Inside a small twin-disc wheel, two ball bearings run on a fixed axle. Something must hold their inner rings apart while a screw clamps them.

- Axle journal: 4.98 mm.
- The discs' inner faces are nominally 18 mm apart. Each bearing's flange, 0.6 mm thick, lies between the discs and is flush with its inner ring.
- The inner bearing sits home against its disc. The outer one is glued in place afterwards.
- The discs may end up as much as 0.15 mm too close. The balls must not be loaded sideways by that.
- Inner rings are 6.2 mm across; the shields and outer rings around them turn.
- Posts turning with the wheel leave a free space 13 mm across.
- Clamping force: up to 1,000 N.
- Quantity: 20,000 a year.

The length carries the function. Between the two flange faces there is 18 − 2 x 0.6 = 16.8 mm. I make the spacer 16.6 mm long, so the outer bearing's flange stands 0.2 mm off its disc. Discs that are 0.15 mm too close then still don't push on it.

It is a plain sleeve, turned, drilled and parted from 6061-T6 bar, then faced to length. The 5.1 mm bore slides over the journal, which centres it.

The outside is 7 mm, wider than the inner rings. A 0.4 mm chamfer brings each end down to 6.2 mm, so it touches only the rings that stand still.

The ends have the least area: π/4 x (6.2² − 5.1²) = 9.8 mm². At 1,000 N that is 102 MPa, well below the alloy's yield of about 275 MPa.

The part in CadQuery (millimetres):

```python
"""Bearing spacer."""

import cadquery as cq

BEARING_RING_D = 6.2
BEARING_FLANGE = 0.6
WHEEL_GAP = 18
FLANGE_FLOAT = 0.2  # the inner bearing sits home on its flange; the outer one stands so far off, so that short standoffs don't load the balls
SPACER_D, SPACER_BORE, SPACER_L = 7, 5.1, WHEEL_GAP - 2 * BEARING_FLANGE - FLANGE_FLOAT

result = (
    cq.Workplane("XY")
    .circle(SPACER_D / 2)
    .extrude(SPACER_L)
    .edges("%CIRCLE")
    .chamfer((SPACER_D - BEARING_RING_D) / 2)  # its ends touch the inner rings only
    .faces("<Z")
    .workplane(centerOption="CenterOfBoundBox")
    .hole(SPACER_BORE)
)
```
